A robot made of hollow 80 mm cubes keeps its batteries and electronics inside some of them. This part holds up to two sets and must come out for service through the cube's bottom window, 50 x 50 mm.

- Each set: a cell 52 x 22 x 15 mm, 30 g, and a board 56 x 22 x 1.2 mm with plugs 16.5 mm high. One cable tie, 3.6 x 1 mm, goes round both.
- Each board has two 3.2 mm holes, at (-17.6, -1.2) and (25, 7) mm from its middle, lengthwise first. Solder tails need 3 mm free beneath.
- From the cube's outer bottom face to its ceiling: 78 mm.
- Beside the window are two pockets, 4 mm deep and 10.4 mm wide, 65.4 mm over their outer ends. They lie 1.2 mm off the window's centre, toward the boards. In each is a pilot hole for a 2.5 x 8 mm plastics screw, at ±28.5 mm; its head is 4.4 mm across and 1.7 mm high. Nothing may stand out of the bottom face.
- The cube turns to any attitude.
- 12 a year.

The window decides the layout. Two sets side by side at 25 mm pitch measure 49 mm over their ties, and cell, plate, board and plugs stack to 38 mm, so the loaded rack passes through.

Cells lie on one side of a 1.6 mm plate, boards on the other. The 3 mm between the sets takes both ties, through one slot. Rails 4 mm high carry the boards' edges, stiffen the plate and leave room for the solder tails. Pegs of 2.8 mm locate each board, and the tie holds it down.

At the foot, two ears 4 mm thick and 65 mm overall lie flush in the pockets. Their counterbores sink the screw heads and leave 6 mm of screw in the cube.

For 12 pieces I print it in ABS. The cells' side is flat, ears included, so it lies on the bed and needs no supports. Two windows behind each cell open the plate.

The part in build123d (millimetres):

```python
"""Rack. Cells lie on its flat side, boards on its rails and pegs. It is loaded and plugged outside its cube, and slides in through the bottom window.
x points up in the cube, whose outer bottom face is at x = -34; z points toward the boards, and the window's centre is at y = 0, z = 3"""

from build123d import *

EDGE = 80
LEAD_IN = 0.3  # on the pegs
BOARD_L = 56
BOARD_W = 22
BOARD_T = 1.2
BOARD_HOLES = ((-17.6, -1.2), (25, 7))
RACK_T = 1.6
RACK_DROP = 6
RACK_PITCH = 25
RACK_FLOOR, BAYS = RACK_DROP - EDGE / 2, (-RACK_PITCH / 2, RACK_PITCH / 2)
RACK_WINDOWS, RACK_WINDOW = (-6, 14), (16, 14)  # behind each cell
FOOT_T = 4
EAR_W = 10
EAR_REACH = 32.5
RACK_SCREW_Y = 28.5
RACK_HEAD_D = 4.4
RACK_HEAD_H = 1.7
RACK_CLEAR_D = 2.8
HEAD_PLAY = 0.3
STAND_D, STAND_H, PEG_D = 5, 4, 2.8
TIE_W = 3.6
TIE_X = 10.5
TIE_PLAY = 0.3
CELL_Z, BOARD_Z, EAR_Z = -RACK_T / 2, RACK_T / 2 + STAND_H, (EAR_W - RACK_T) / 2

length, width = BOARD_L / 2 - RACK_FLOOR, RACK_PITCH + BOARD_W
pegs = [(x, y + bay) for bay in BAYS for x, y in BOARD_HOLES]
with BuildPart() as part:
    with BuildSketch(Plane.XY.offset(CELL_Z)):
        with Locations((RACK_FLOOR, 0)):
            Rectangle(length, width, align=(Align.MIN, Align.CENTER))
        with Locations((TIE_X, 0)):
            Rectangle(TIE_W + 2 * TIE_PLAY, RACK_PITCH - BOARD_W, mode=Mode.SUBTRACT)
        with Locations([(x, y) for x in RACK_WINDOWS for y in BAYS]):
            Rectangle(*RACK_WINDOW, mode=Mode.SUBTRACT)
    extrude(amount=RACK_T)
    with BuildSketch(Plane.XY.offset(CELL_Z)):  # rails under the boards' edges, the foot, and a stand round each peg
        with Locations([(RACK_FLOOR, bay + side * (BOARD_W - RACK_T) / 2) for bay in BAYS for side in (-1, 1)]):
            Rectangle(length, RACK_T, align=(Align.MIN, Align.CENTER))
        with Locations((RACK_FLOOR, 0)):
            Rectangle(FOOT_T, width, align=(Align.MIN, Align.CENTER))
        with Locations(pegs):
            Circle(STAND_D / 2)
    extrude(amount=BOARD_Z - CELL_Z)
    with BuildSketch(Plane.XY.offset(BOARD_Z)):
        with Locations(pegs):
            Circle(PEG_D / 2)
    extrude(amount=BOARD_T)
    chamfer(part.edges().group_by(Axis.Z)[-1], LEAD_IN)
    ear = EAR_REACH - width / 2 + 2 * RACK_T
    with Locations([(RACK_FLOOR + FOOT_T / 2, side * (EAR_REACH - ear / 2), EAR_Z) for side in (-1, 1)]):
        Box(FOOT_T, ear, EAR_W)
    with Locations([Plane((RACK_FLOOR, side * RACK_SCREW_Y, EAR_Z), z_dir=(-1, 0, 0)) for side in (-1, 1)]):
        CounterBoreHole(RACK_CLEAR_D / 2, RACK_HEAD_D / 2 + HEAD_PLAY, RACK_HEAD_H + HEAD_PLAY, FOOT_T)

result = part.part
```
